Each rear arm of a quadcopter starts as a round aluminium stub between two frame plates. This part joins the stub to both plates. x runs outward along the stub's axis, z is up.

- Plates: inner faces at z = ±25, each 2 mm thick. Each has 4.5 mm screw holes at x = -14 and -39, y = ±28.5, and 4.05 mm dowel holes at x = -26.5, y = ±28.5.
- Stub: 46.85 mm outside from x = -45 to -8, then a 48 mm shoulder. A 4.1 mm hole crosses it along y at x = -26.5. Leads run through it, so its bore stays free.
- A frame rail begins at x = -7 beside the stub.
- The arm brings 165 N of lift and 121 N m of bending at x = 0.
- Outdoors, wet. One shape should serve left and right.
- Yearly need: 400.

Bending of 121 N m between plates whose middles are 52 mm apart is 2.3 kN a face. Two 4 mm dowels a face carry it, at about 93 MPa in shear, so the M4 screws only have to clamp.

The shape is an I-section milled from 6061-T6, 37 mm long, which is all the seat that the stub offers. Its flanges are 67 mm wide and 6 mm thick, and hold the screw threads and dowels. The waist narrows to 52 mm, leaving 2.5 mm beside the bore, where a blind rivet backs up the adhesive. Above and below the bore 1.5 mm is left, and there the plates lie against it.

The 47 mm bore leaves 0.075 mm all round for adhesive and has a lead-in at its outer end. Corners of 6.2 mm radius let a 12 mm cutter clear the waist. Both halves are alike, so one part fits either side.

CAD program (FreeCAD, mm):

```python
"""Stub mount. Stands between the plates; the stub is bonded and riveted into it."""

import FreeCAD as App
import Part
from FreeCAD import Vector

SIDES = (-1, 1)
LEAD_IN = 0.4
FRAME_GAP = 50
ROOT_FLANGE = 6
DOWEL_D = 4
RIVET_HOLE = 4.1
STUB_SEAT = 47
MOUNT_X, MOUNT_HALF, MOUNT_WAIST, MOUNT_CORNER = (-45, -8), 33.5, 26, 6.2  # x along the arm from the stub's root
MOUNT_ROW, MOUNT_MIDDLE = 28.5, sum(MOUNT_X) / 2
MOUNT_HOLES, MOUNT_DOWELS = [(x, s * MOUNT_ROW) for x in (-14, -39) for s in SIDES], [(MOUNT_MIDDLE, s * MOUNT_ROW) for s in SIDES]


def mirrored(half):
    """A whole outline from the corners of its right half."""
    return [*half, *[(-y, z) for y, z in reversed(half)]]


def bores(d, spots):
    """Cylinders along z through the whole frame gap."""
    return [Part.makeCylinder(d / 2, FRAME_GAP, Vector(x, y, -FRAME_GAP / 2)) for x, y in spots]


def mount_section(x):
    half, flange = FRAME_GAP / 2, FRAME_GAP / 2 - ROOT_FLANGE
    corners = mirrored([(MOUNT_HALF, -half), (MOUNT_HALF, -flange), (MOUNT_WAIST, -flange), (MOUNT_WAIST, flange), (MOUNT_HALF, flange), (MOUNT_HALF, half)])
    points = [Vector(x, y, z) for y, z in corners]
    return Part.Face(Part.makePolygon(points + points[:1]))


back, front = MOUNT_X
mount = mount_section(back).extrude(Vector(front - back, 0, 0))

# Inner corners between the waist and the flanges
waist_corners = [
    e for e in mount.Edges
    if abs(abs(e.CenterOfMass.y) - MOUNT_WAIST) < 1e-4
    and abs(abs(e.CenterOfMass.z) - (FRAME_GAP / 2 - ROOT_FLANGE)) < 1e-4
    and abs(e.Length - (front - back)) < 1e-4
]
mount = mount.makeFillet(MOUNT_CORNER, waist_corners)

# Stub seat with a lead-in of 90 degrees
seat = Part.makeCylinder(STUB_SEAT / 2, front - back, Vector(back, 0, 0), Vector(1, 0, 0))
mouth = STUB_SEAT / 2 + LEAD_IN
lead_in = Part.makeCone(mouth, 0, mouth, Vector(front, 0, 0), Vector(-1, 0, 0))
mount = mount.cut(seat).cut(lead_in)

rivet = Part.makeCylinder(RIVET_HOLE / 2, 2 * MOUNT_WAIST, Vector(MOUNT_MIDDLE, -MOUNT_WAIST, 0), Vector(0, 1, 0))
for hole in [*bores(4, MOUNT_HOLES), *bores(DOWEL_D, MOUNT_DOWELS), rivet]:
    mount = mount.cut(hole)

result = mount.removeSplitter()
Part.show(result)
```
